- Needed: the soft outside of a ring-finger extension, which grips wooden blocks and pegs of up to 60 g with a pinch of up to 5 N.
- Datum: z = 0 at the root, z toward the tip, -y the back.
- It covers a printed PETG core. From z = 0 to 11 this is a thimble, oval, 16.9 x 14.9 mm. It narrows by z = 15 to a back 15 mm wide, whose outer face is at y = -6.5 and which ends at z = 104.
- The core's back has two dimples, 4 mm wide and 1.5 mm deep, at z = 45 and 80.
- The gripping side is a strip of open-celled paint-roller foam, 11 mm wide, z = 11 to 102, palm face at y = 5.5. The core's back is a trough round it, with edges at y = 2.5; from z = 41 down to 11 they run out to y = 3.5.
- The tip must end at z = 106.
- Other digits work alongside: stay under 24 mm wide.
- Five a year. Worn indoors and handled constantly.

The skin has to grip, yield with the foam and stay on the core. Silicone of about 15 Shore A does this, cast cold round the finished core and foam in a split mould. Bare foam would soak up the liquid silicone and turn stiff, so its open faces are first brushed with a thin coat of the same silicone, thickened to stay on the surface, and left to cure. Casting in place fits every step of the core and fills its two dimples, which then hold the skin lengthwise. A sleeve made separately would have no such keys.

The shank is an oval of 19 x 17 mm. That gives 2 mm over the stiff back, enough to cover it, and 3 mm over the middle of the foam, where blocks rub and press. The tip is rounded to a 9.5 mm radius in the broad view, so a peg meets no corner.

The thimble is wider than the core's shank. The skin thins to 1.3 mm there and flares only to 19.5 x 17.5 mm, narrowing to the shank between z = 11 and 23. The whole piece stays well inside the 24 mm left by the other digits.

CAD program (build123d, mm):

```python
"""Ring skin."""

from collections import namedtuple
from build123d import *

Size = namedtuple("Size", "wide deep shell saddle bore bore_deep pulp")
RING = Size(wide=19, deep=17, shell=35, saddle=16, bore=14.5, bore_deep=12.5, pulp=8)
ADDED = 100
LAP = 6  # skin round the fingertip
TIP = LAP + ADDED
FLARE = 12  # over which the skin's root narrows to its shank
ROOT_SKIN, BACK_SKIN, PULP_SKIN = 1.3, 2, 3  # silicone over thimble, bone and foam
PAD = 5
PAD_SUNK = 2
SEAT = 2  # the thimble's end wall, on which a pad for the wearer's fingertip lies
PAD_AT = LAP - PAD_SUNK
THIMBLE_TOP = PAD_AT + PAD + SEAT
NECK = 4  # taper from thimble to bone
CORE_WALL = 1.2  # of the thimble's sides
BONE_FLANK, BONE_EDGE = 2, 2.5  # the bone is a trough for the foam: its flanks' thickness, and the y of their edges
BONE_RISE, BONE_RAMP = 1, 30  # the flanks deepen toward the thimble
KEY_HOLE, KEY_DEEP, KEYS_AT = 4, 1.5, (45, 80)  # dimples that key the silicone


def thimble_half(size):
    return size.bore / 2 + CORE_WALL


def back_of(size, half):
    """Half the depth of that oval round the fingertip which is twice half wide: bore, thimble and the skin's root run parallel."""
    return half - (size.bore - size.bore_deep) / 2


def oval(size, half):
    with BuildSketch(mode=Mode.PRIVATE) as section:
        SlotOverall(2 * half, 2 * back_of(size, half))
    return section.sketch


def shank(size, under, start):
    """The oval shank with its round tip, so far under the skin's face."""
    wide, deep, dome = size.wide - 2 * under, size.deep - 2 * under, TIP - size.wide / 2
    with BuildPart(mode=Mode.PRIVATE) as rod:
        with BuildSketch(Plane.XY.offset(start)):
            SlotOverall(wide, deep)
        extrude(amount=dome - start)
        with BuildSketch(Plane.XY.offset(dome)):
            SlotOverall(wide, deep)
            split(bisect_by=Plane.YZ, keep=Keep.BOTTOM)
        revolve(axis=Axis((0, 0, dome), (0, 1, 0)), revolution_arc=180)
    return rod.part


def rooted_shank(size, half, under, taper):
    """A root as long as the thimble, which tapers to the shank."""
    with BuildPart(mode=Mode.PRIVATE) as part:
        extrude(oval(size, half), amount=THIMBLE_TOP)
        with BuildSketch(Plane.XY.offset(THIMBLE_TOP)):
            add(oval(size, half))
        with BuildSketch(Plane.XY.offset(THIMBLE_TOP + taper)):
            SlotOverall(size.wide - 2 * under, size.deep - 2 * under)
        loft()
        add(shank(size, under, THIMBLE_TOP + taper))
    return part.part


def pulp(size):
    """The foam on the gripping side, as it is cut: its palm face on z = 0, its round end toward +y."""
    wide, long = size.wide - 2 * (BACK_SKIN + BONE_FLANK), TIP - size.wide / 2 - THIMBLE_TOP
    with BuildPart(mode=Mode.PRIVATE) as part:
        with BuildSketch():
            Rectangle(wide, long, align=(Align.CENTER, Align.MIN))
            with Locations((0, long)):
                Circle(wide / 2)
        extrude(amount=size.pulp)
    return part.part


def pulp_place(size):
    return Pos(0, size.deep / 2 - PULP_SKIN, THIMBLE_TOP) * Rot(90, 0, 0)


def bone(size):
    """Thimble, neck and the trough along the back, as silicone and foam meet them."""
    half = thimble_half(size)
    with BuildPart(mode=Mode.PRIVATE) as part:
        add(rooted_shank(size, half, BACK_SKIN, NECK))
        with BuildSketch(Plane.YZ):
            Polygon((half, THIMBLE_TOP), (half, TIP), (BONE_EDGE, TIP), (BONE_EDGE, THIMBLE_TOP + BONE_RAMP), (BONE_EDGE + BONE_RISE, THIMBLE_TOP), align=None)
        extrude(amount=half + 1, both=True, mode=Mode.SUBTRACT)
        add(pulp_place(size) * pulp(size), mode=Mode.SUBTRACT)
        with Locations(Plane.XZ.offset(size.deep / 2 - BACK_SKIN)):
            with Locations(*[(0, z) for z in KEYS_AT]):
                Hole(KEY_HOLE / 2, KEY_DEEP)
    return part.part


def skin_outside(size):
    root = thimble_half(size) + ROOT_SKIN
    return rooted_shank(size, root, 0, FLARE) if root > size.wide / 2 + 0.1 else shank(size, 0, 0)


size = RING

with BuildPart() as part:
    add(skin_outside(size))
    add(bone(size), mode=Mode.SUBTRACT)
    add(pulp_place(size) * pulp(size), mode=Mode.SUBTRACT)

result = part.part
```
